An optical module slides into an instrument from the front. Its bench, motor and circuit board need a cover that also bears the module on its guides. Datum in mm: x from the front panel's middle, y from the bench's mid-height, z back from the panel's front face.

- Bench: y ±52, z 82 to 140. M3 threads in its top and bottom at x 27 and 82, z 132.
- A motor behind the bench reaches z 208. A 5 W lamp lies at x -122 to -24.
- Two guides under the module, tops at y -53.7, from z 12 to 112, at x -98 to -62 and 34 to 70.
- The panel's back is at z 12.
- All must pass an opening of x ±125, y -63 to 83.
- The module weighs about 5 kg. Leads enter from the sides.
- Dry interior, 1,200 a year.

The sides must stay open for leads, so a U of 1.5 mm galvanised sheet is enough, cut by laser and bent twice. Its back stands at z 220, clear of the motor. It is 240 mm wide and 107 mm high, which passes the opening.

The legs differ because their work differs. The upper one only has to reach its screws at z 132, so it is 95 mm long. The lower one is also the runner. A leg of 95 mm would end at z 125, behind the guides, which stop at 112. I make it 206 mm long, so it lies over the guides' whole length and ends 2 mm behind the panel. It clears them by 0.2 mm. The heads of its screws stand lower than that, but pass beside the guides with 4 mm to spare.

The short leg is bent first. At 95 mm it is shorter than the back is high, which leaves the brake room for the second bend. Six slots of 70 × 5 mm in the back, at x -100 to -40, let the lamp's heat out.

CAD program (build123d, mm):

```python
"""UV hood. x and y run as in the datum; z runs forward from the hood's back, which stands 220 mm behind the panel's front face."""

import math
from build123d import *

PLATE = 12
SHEET = 1.5
SPACER = 70
BENCH_AT = (52, -10)
BENCH_HALF = 52
HOOD_X = (-118, 122)
HOOD_BACK = 220
HOOD_SCREWS = (-25, 30)
HOOD_SCREW_Z = 50
Z = Vector(0, 0, 1)
CLEAR = {2.5: 2.9, 3: 3.4, 4: 4.5}
CUT = Mode.SUBTRACT


def outline(corners, plane=Plane.XY):
    """A polygon of (x, y) or (x, y, corner radius), to be extruded."""
    with BuildSketch(plane) as sketch:
        area = sum(a[0] * b[1] - a[1] * b[0] for a, b in zip(corners, [*corners[1:], corners[0]]))
        Polygon(*[c[:2] for c in (corners if area > 0 else corners[::-1])], align=None)
        for x, y, radius in (c for c in corners if len(c) > 2):
            fillet(sketch.vertices().sort_by_distance((x, y, 0))[0], radius)
    return sketch.sketch


def discs(points, d, plane=Plane.XY):
    with BuildSketch(plane) as sketch:
        with Locations(*points):
            Circle(d / 2)
    return sketch.sketch


def slots(points, length, width, angle=0):
    with BuildSketch() as sketch:
        with Locations(*points):
            SlotOverall(length, width, rotation=angle)
    return sketch.sketch


def pierce(sketch, depth=20):
    extrude(sketch, depth, both=True, mode=CUT)


def flange(a, b, leg, t=SHEET, r=None, down=False, angle=90):
    """Bends a leg up or down from the edge a-b of a sheet that lies to the left of it. leg: its outside height."""
    r, a, b = r or t, Vector(*a), Vector(*b)
    along = (b - a).normalized()
    out, up = along.cross(Z), -Z if down else Z
    centre = a + Z * (-r if down else t + r)
    on = lambda radius, turned_by: centre + (out * math.sin(math.radians(turned_by)) - up * math.cos(math.radians(turned_by))) * radius
    tip = (out * math.cos(math.radians(angle)) + up * math.sin(math.radians(angle))) * (leg - r - t)
    rim = [on(r + t, angle), on(r + t, angle) + tip, on(r, angle) + tip, on(r, angle)]
    edges = [Edge.make_three_point_arc(on(s, 0), on(s, angle / 2), on(s, angle)) for s in (r, r + t)]
    edges += [Edge.make_line(p, q) for p, q in [*zip(rim, rim[1:]), (on(r, 0), on(r + t, 0))]]
    extrude(Face(Wire(edges)), (b - a).length, dir=along)


def rectangle(x0, x1, y0, y1):
    return outline([(x0, y0), (x1, y0), (x1, y1), (x0, y1)])


BENCH_BACK = PLATE + SPACER
HOOD_LEG = HOOD_BACK - BENCH_BACK - HOOD_SCREW_Z

half, (x0, x1) = BENCH_HALF - SHEET, HOOD_X
with BuildPart() as part:
    extrude(rectangle(x0, x1, -half, half), SHEET)
    flange((x0, -half), (x1, -half), HOOD_BACK - PLATE - 2)
    flange((x1, half), (x0, half), HOOD_LEG + 7)
    pierce(slots([(-100 + 12 * k, 0) for k in range(6)], 70, 5, 90))
    pierce(discs([(BENCH_AT[0] + x, HOOD_LEG) for x in HOOD_SCREWS], CLEAR[3], Plane.XZ), 60)

result = part.part
```
